We need the top of the base for a relocatable robot station, 120 a year. It covers a welded tube frame, and people step on it.

Datum: the robot column's axis, x across, y to the rear, in mm. Skirts enclose the deck. Their inner faces run at x ±357 from y -771 to 632, then out to x ±724 and back to y 885. They bend with a radius of 6 at the inner corners and 3 at the outer ones.

- Column foot: six M12 bolts at x ±125, y -60, 75 and 210, into a pad under the deck. Peak moment 1,150 N m.
- Cabinet: M6 screws at x ±180, y -707 and -380, reaching 7 below its 3 mm floor.
- Rear bracket: M6 at x ±248, y 465 and 525, same reach.
- Levelling feet at (±226, -730), turned from above; grommets for 56 mm holes line the access, and leave 48 mm open.
- Sensor cables pass at (100, -240) in a 25 mm way.

The outline is given by the skirts, so what I choose is the plate. I take 6 mm S235, laser cut in one T and drilled in a jig.

The thickness comes from the M6 screws. With 1 mm pitch, 6 mm gives six full turns, so cabinet and bracket screw straight into the deck and no nuts have to be held from below.

The column's moment doesn't have to bend the plate. Its six bolts pass through 13.5 mm clearance holes into the pad, and the deck is only clamped between foot and pad.

The corners take the skirts' own bend radii, 6 and 3 mm, so the edge follows the bent sheet and leaves an even line to weld. The feet get 56 mm holes. Open grommets there leave 48 mm, 13 mm more than the 35 mm usually allowed in a floor that people step on. So I ask the grommets' designer for closed plugs in their place, for a 56 mm hole in 6 mm plate, with a stiff 66 mm head that rests on the steel 5 mm all round and bears a person's heel. They come out to turn a foot, and go back in before anyone steps on the deck. The cable hole is 32 mm, which leaves 3.5 mm all round the 25 mm way, so the cables don't touch the plate's cut edge.

CAD program (FreeCAD, mm):

```python
"""Deck."""

import FreeCAD as App
import Part
from FreeCAD import Vector

CLEAR = {3: 3.4, 4: 4.5, 5: 5.5, 6: 6.6, 8: 9, 10: 11, 12: 13.5}
BASE_W = 720
FRONT_Y = -773
REAR_Y = 888
WING_X = 727
WING_Y = 629
DECK_T = 6
SKIRT_T = 3
COVER_T = 2
LEVEL_X = 226
LEVEL_Y = -730
GROMMET_HOLE = 56
BRACKET_Y = 495
BRACKET_SCREW = (248, 30)
COLUMN_BOLT_X = 125
COLUMN_BOLT_Y = (-60, 75, 210)
DUCT_D = 25
EAR_X = 180
EAR_Y = (-707, -380)
DECK_DUCT = (100, -240)
FRAME_X = BASE_W / 2 - SKIRT_T
FRAME_FRONT = FRONT_Y + COVER_T
FRAME_REAR = REAR_Y - SKIRT_T


def corners_of(w, h, x=0, y=0):
    return [(x + i * w / 2, y + k * h / 2) for i in (-1, 1) for k in (-1, 1)]


def both_sides(x, ys):
    return [(side * x, y) for y in ys for side in (1, -1)]


def holes(shape, spots, d, depth):
    """Plain holes that go into the top face, against its z."""
    return shape.cut([Part.makeCylinder(d / 2, depth, Vector(x, y, -depth)) for x, y in spots])


def column_bolts():
    return both_sides(COLUMN_BOLT_X, COLUMN_BOLT_Y)


def bracket_screws():
    return corners_of(2 * BRACKET_SCREW[0], 2 * BRACKET_SCREW[1], 0, BRACKET_Y)


wing_x, wing_y = WING_X - SKIRT_T, WING_Y + SKIRT_T
right = [(FRAME_X, FRAME_FRONT), (FRAME_X, wing_y), (wing_x, wing_y), (wing_x, FRAME_REAR)]
outline = right + [(-x, y) for x, y in right[::-1]]
plan = Part.makePolygon([Vector(x, y, -DECK_T) for x, y in outline + outline[:1]])
deck = Part.Face(plan).extrude(Vector(0, 0, DECK_T))
for x, radius in ((FRAME_X, 2 * SKIRT_T), (wing_x, SKIRT_T)):
    corners = [
        e for e in deck.Edges
        if abs(abs(e.CenterOfMass.x) - x) < 0.1 and abs(e.CenterOfMass.y - wing_y) < 0.1
    ]
    deck = deck.makeFillet(radius, corners)
for spots, d in (
    (both_sides(LEVEL_X, [LEVEL_Y]), GROMMET_HOLE),
    (column_bolts(), CLEAR[12]),
    ([DECK_DUCT], DUCT_D + 7),
    (both_sides(EAR_X, EAR_Y) + bracket_screws(), 6),
):
    deck = holes(deck, spots, d, DECK_T)

result = deck
Part.show(result)
```
